Design the joint at the free end of a monitor arm, where the monitor's yoke turns about an upright pin. One per station, 30 a year.

Datum: the pin's axis at mid-height, angles anticlockwise from above, 0 degrees towards the arm. The arm is two 25.4 mm square aluminium tubes, one above the other at 57 mm pitch, ending 22 mm from the axis. The pin is 15.96 mm, locked in the yoke by a set screw so that both turn together, and runs in two bought flanged bushes, 18 mm outside, 16 mm deep, flange 1 mm thick. The yoke's jaws are 96.2 mm apart inside, and its flat back stands 22 mm from the axis, 44 mm wide. The inside corners between back and jaws have a 3.05 mm radius.

The back may swing only from 152 to 267 degrees, with firm stops. A 6.35 x 3.5 mm brass pad, pressed on the pin by an M8 x 8 set screw, gives the drag. The monitor hangs about 5 N m on the joint. The finished arm is painted.

The arm's tubes are aluminium and get welded on, so this is 6061, milled from bar.

It is 94 mm high. With two bush flanges that makes 96 mm, which leaves 0.2 mm between the jaws. The 18 mm bore runs right through and takes a bush at each end, so the 5 N m is shared over the greatest height. A flat 34 mm wide, 22 mm from the axis, receives both tubes with room for the welds.

The stops are part of the outline. At 152 and at 267 degrees a flat heel stands 22 mm from the axis, and the yoke's back lies against it there. A 2.5 mm chamfer round the top and bottom clears the radius in the yoke's corners. Between the heels the nose is rounded to 20 mm radius, 2 mm clear of the back. No separate stop pins are needed.

The M8 hole for the drag screw enters at mid-height, between the bushes, through a side face 24 mm from the axis. Pad and screw end below that surface.

The model, in CadQuery:

```python
"""Outer arm sleeve."""

from math import cos, radians, sin
import cadquery as cq


def swung(angle, x, y=0):
    a = radians(angle)
    return x * cos(a) - y * sin(a), x * sin(a) + y * cos(a)


def flank(a, b):
    """The place nearest to the z axis on the upright face from corner a, anticlockwise, to b."""
    out = (cq.Vector(*b) - cq.Vector(*a)).cross(cq.Vector(0, 0, 1)).normalized()
    return cq.Plane(origin=out * out.dot(cq.Vector(*a)), xDir=(0, 0, 1), normal=out)


MONITOR_TURN = -10.5
ARM_HEADING = -87.5
SLEEVE_R, SLEEVE_HALF, SLEEVE_FLAT, WELD_HALF, SLEEVE_CHAMFER, HEEL_RELIEF = 20, 47, 22, 17, 2.5, 8
LUG_R = 22
ARM_BUSH_D = 18
SWIVEL = (-15, 100)
YOKE_SWEEP = (90 + MONITOR_TURN - ARM_HEADING + SWIVEL[0], SWIVEL[1] - SWIVEL[0])  # of the clevis round its sleeve: start, angle
DRAG_HOLE = flank((SLEEVE_FLAT, WELD_HALF), swung(YOKE_SWEEP[0], LUG_R, -LUG_R))
DRAG_THREAD = 8


def arm_sleeve(start, angle, drag_hole):
    """A round nose between two flat heels; the back of the clevis meets one at each end of its swing."""
    end = start + angle
    heel = (LUG_R * cos(radians(HEEL_RELIEF)) - SLEEVE_R) / sin(radians(HEEL_RELIEF))
    body = (
        cq.Workplane("XY", origin=(0, 0, -SLEEVE_HALF))
        .moveTo(SLEEVE_FLAT, -WELD_HALF)
        .lineTo(SLEEVE_FLAT, WELD_HALF)
        .lineTo(*swung(start, LUG_R, -LUG_R))
        .lineTo(*swung(start, LUG_R, -heel))
        .lineTo(*swung(start + HEEL_RELIEF, SLEEVE_R))
        .threePointArc(swung(start + angle / 2, SLEEVE_R), swung(end - HEEL_RELIEF, SLEEVE_R))
        .lineTo(*swung(end, LUG_R, heel))
        .lineTo(*swung(end, LUG_R, LUG_R))
        .close()
        .extrude(2 * SLEEVE_HALF)
        .faces("|Z").edges().chamfer(SLEEVE_CHAMFER)
        .faces(">Z").workplane(origin=(0, 0, 0)).hole(ARM_BUSH_D)
    )
    drag = cq.Workplane(drag_hole).circle(DRAG_THREAD / 2).extrude(-drag_hole.origin.Length)
    return body.cut(drag)


result = arm_sleeve(*YOKE_SWEEP, DRAG_HOLE)
```
